In a small steering servo, a hardened gear pin of 1.99 mm stands in a 4.0 mm hole through a nylon deck 1.2 mm thick, and this part must hold the pin's lower end upright against a side load of up to 80 N. Taking the deck's top as datum, the lowest gear on the pin starts 0.35 mm above it, spins at up to 5,900 rpm in grease and may settle downwards, so it needs a thrust face; its steel centre is 3.7 mm across, and the gears need about 0.05 mm of freedom below them. The servo works at −10 to 60 °C, and 10,000 are needed a year.

Directly in the nylon, the pin would press with 80/(2×1.2) = 33 MPa. A bush that fills the 4.0 mm hole halves that, and gives the gear a metal face to run on.

Free-cutting brass C360 turns cleanly from bar and runs well against hardened steel in grease.

- The seat is 4.03 mm over its knurl, a press of 0.03 that holds in nylon. Its lower edge is broken by 0.15 so that it starts straight.
- The bore is 2.0 mm, which lets the pin slip in by hand with 0.01 of play.
- A flange 0.3 mm thick stops the bush at the right depth and leaves 0.05 under the gear. At 4.8 mm across, it is wider than the gear's steel centre, so the full face of that steel can bear on it.
- The bore's upper edge is chamfered for the pin.

The model, in FreeCAD:

```python
"""Deck bush. Z runs up from the deck's underside, so the deck's top, the brief's datum, is at z = 1.2.
DECK_LOW and DECK_TOP are heights above the underside of the servo's case; only their difference counts here."""

import FreeCAD as App
import Part
from FreeCAD import Vector

SEAM_BREAK = 0.15
DECK_LOW, DECK_TOP = 13.0, 14.2
BREAK = 0.1
PIN_SEAT = 2.0
DECK_BUSH_D, FLANGE_D, FLANGE_THICK = 4.0, 4.8, 0.3
BUSH_GRIP = 0.03


def turned(*corners):
    """Half the section of a round piece, as (radius, z) corners."""
    points = [Vector(x, 0, z) for x, z in corners]
    return Part.Face(Part.makePolygon(points + points[:1]))


r, bore, length = (DECK_BUSH_D + BUSH_GRIP) / 2, PIN_SEAT / 2, DECK_TOP - DECK_LOW
top = length + FLANGE_THICK
section = turned((bore, 0), (r - SEAM_BREAK, 0), (r, SEAM_BREAK), (r, length), (FLANGE_D / 2, length), (FLANGE_D / 2, top), (bore + BREAK, top), (bore, top - BREAK))
bush = section.revolve(Vector(0, 0, 0), Vector(0, 0, 1), 360)

result = bush
Part.show(result)
```
